In a robot's elbow, the forearm's hub turns on two 30212 taper roller bearings. A nut on the shaft clamps their inner rings toward each other, and this part keeps those rings apart.

- Shaft: 59.98 mm where the part sits.
- Distance between the facing ends of the inner rings: 108 mm nominal. The exact value differs with each pair of bearings and sets their preload.
- Hub bore between the bearings: 72 mm. The hub turns, the part stands still.
- Grease enters through the hub's wall, between the bearings, and must reach both.
- The part goes into the hub before the shaft does, and the shaft must then find its way through.
- Needed: 300 a year.

Length is what matters here, so the part is a plain sleeve whose ends are ground. It is turned from C45 tube and then ground to suit its own pair of bearings: the shorter it is, the tighter they run.

The outside is 70 mm. That leaves a gap of 1 mm all round in the 72 mm hub bore, and the gap does two jobs. Grease spreads along it to both bearings, and the sleeve can't drop far out of line before the shaft arrives. No collar or drilling is needed. The bore of 60.2 mm slides freely over the shaft, because the clamped ends, not the bore, hold the sleeve.

The ring's section is about 1,000 mm², so every 10 kN of the nut's pull costs only 10 MPa.

CAD program (build123d, mm):

```python
"""Elbow spacer."""

import math
from collections import namedtuple
from build123d import *

LEAD_IN = 0.8
PRESS = 0.03
PITCH = {3: 0.5, 4: 0.7, 5: 0.8, 6: 1, 8: 1.25, 10: 1.5, 12: 1.75, 16: 2, 20: 2.5}
ELBOW_D = 70
ELBOW_SEAT = 60
ELBOW_BEARINGS = 76
B30212 = (60, 110, 23.75, 22, 19)
RING_CORD, RING_GROOVE = 3, (4, 2.3)  # O-rings: cord, and the groove's width and depth


def outline(plane, corners):
    """A sketch through corners (u, v) or (u, v, radius)."""
    with BuildSketch(plane) as sketch:
        Polygon(*[c[:2] for c in corners], align=None)
        for radius in sorted({c[2] for c in corners if len(c) > 2}):
            fillet([v for v in sketch.vertices() if any(c[2:] == (radius,) and math.dist(c[:2], (v.X, v.Y)) < 0.001 for c in corners)], radius)
    return sketch.sketch


def slotted(plane, start, end, wide):
    with BuildSketch(plane) as sketch:
        SlotArc(Edge.make_line(start, end), wide)
    return sketch.sketch


def stepped(start, steps, way):
    """Points (r, z) along steps (d, z to) of a shaft (way 1) or a bore (way -1), with a lead-in at each outer corner."""
    points, z0, ends = [], start, 0 if way > 0 else math.inf
    for k, (d, z1) in enumerate(steps):
        others = steps[k - 1][0] if k else ends, steps[k + 1][0] if k + 1 < len(steps) else ends
        a, b = (min(LEAD_IN, (z1 - z0) / 4) if d > 20 and way * (d - other) > 3 * LEAD_IN else 0 for other in others)
        points += dict.fromkeys([(d / 2 - way * a, z0), (d / 2, z0 + a), (d / 2, z1 - b), (d / 2 - way * b, z1)])
        z0 = z1
    return points


Turned = namedtuple("Turned", "start outside bore", defaults=(None,))


def half_section(shape):
    bore = shape.bore or [(0, shape.outside[-1][1])]
    return outline(Plane.XZ, stepped(shape.start, shape.outside, 1) + stepped(shape.start, bore, -1)[::-1])


def machine(cuts):
    """Takes the features out of the part that is being built."""
    holes = []
    for cut in cuts:
        inner, r, deep = 0, (cut.d - PRESS * (cut.kind == "fit")) / 2, -cut.depth
        if cut.kind == "face":
            continue
        if cut.kind in ("slot", "way"):
            holes.append(extrude(slotted(cut.face, *cut.spots, cut.d), deep, mode=Mode.PRIVATE))
            continue
        if cut.kind == "tap":
            pitch = cut.pitch or PITCH[cut.d]
            side = [(r, 0), (r, deep), (r - pitch / 2, deep), (r - pitch / 2, deep - 3 * pitch)]
        elif cut.kind in ("seat", "fit"):
            side = [(r + LEAD_IN, 0), (r, -LEAD_IN), (r, deep)]
        elif cut.kind == "countersink":
            side = [(2.28 * r, 0), (1.1 * r, -1.18 * r), (1.1 * r, deep)]
        elif cut.kind == "groove":
            inner = r + (RING_CORD - RING_GROOVE[0]) / 2
            side = [(inner + RING_GROOVE[0], 0), (inner + RING_GROOVE[0], deep)]
        else:
            side = [(r, 0), (r, deep)]
        with BuildPart() as tool:
            revolve(outline(Plane.XZ, [(inner, 0), *side, (inner, side[-1][1] - 0.6 * r * (cut.kind == "blind"))]), Axis.Z)
        holes += [cut.face.location * Pos(*spot) * tool.part for spot in cut.spots]
    add(holes, mode=Mode.SUBTRACT)


def sleeve(outside, bore, length):
    return Turned(0, [(outside, length)], [(bore, length)])


ELBOW_SPACER = sleeve(ELBOW_D, ELBOW_SEAT + 0.2, 2 * (ELBOW_BEARINGS - B30212[3]))
shape = ELBOW_SPACER
cuts = ()

with BuildPart() as piece:
    revolve(half_section(shape), Axis.Z)
    if cuts:
        machine(cuts)

result = piece.part
```
